- Four of these hang a drone's camera mount below its fuselage.
- Upper neighbour: a frame plate 1.52 mm thick. Lower neighbour: a bracket 3.04 mm thick. Their facing sides are 46.5 mm apart, and both have 3.4 mm holes.
- Pattern: 62 mm across by 22 mm fore and aft.
- Each post passes through a 6.65 mm bore in the belly cover.
- Hanging mass: 0.7 kg, centred 90 mm below the bracket. Allow 3 g in any direction.
- M3 screws, 8 mm long, are already used in both plates.
- Outdoors, dew, -10 to 40 °C.
- 1,600 a year.

The worst case is 3 g fore and aft: 0.7 x 9.81 x 3 = 21 N. At the upper plate that makes 21 N x 136.5 mm = 2.9 N m. Over the 22 mm spacing it is 130 N a pair, or 65 N along each post. With bending, the stress at a threaded end stays near 8 MPa, so strength doesn't set the size.

The thread does. Quarter-inch 6061 bar, 6.35 mm, leaves 1.7 mm of wall round M3 and passes the 6.65 mm bore. Used at stock diameter, it only needs cutting to 46.5 mm, facing, chamfering and tapping.

An 8 mm screw enters 6.5 mm through the thin plate and 5 mm through the bracket. Threads 7.5 mm deep suit both ends, so the post can't be fitted the wrong way round. Black anodising protects it from dew.

The model, in CadQuery:

```python
"""Mount post."""

import cadquery as cq

PITCH = {1.6: 0.35, 2: 0.4, 2.5: 0.45, 3: 0.5, 4: 0.7, 5: 0.8}  # ISO metric coarse
LEAD_IN = 0.3
POST_D = 6.35
POST_THREAD = 7.5
MOUNT_POST_L = 46.5


def tapped(body, face, d, depth):
    """Blind threads from the face to depth, drilled three pitches deeper."""
    return (
        body.faces(face).workplane().hole(d, depth)
        .faces(face).workplane().hole(d - PITCH[d], depth + 3 * PITCH[d])
    )


length = MOUNT_POST_L

part = (
    cq.Workplane("XY")
    .circle(POST_D / 2)
    .extrude(length)
    .edges("%CIRCLE")
    .chamfer(LEAD_IN)
)
part = tapped(part, "<Z", 3, POST_THREAD)
part = tapped(part, ">Z", 3, POST_THREAD)

result = part
```
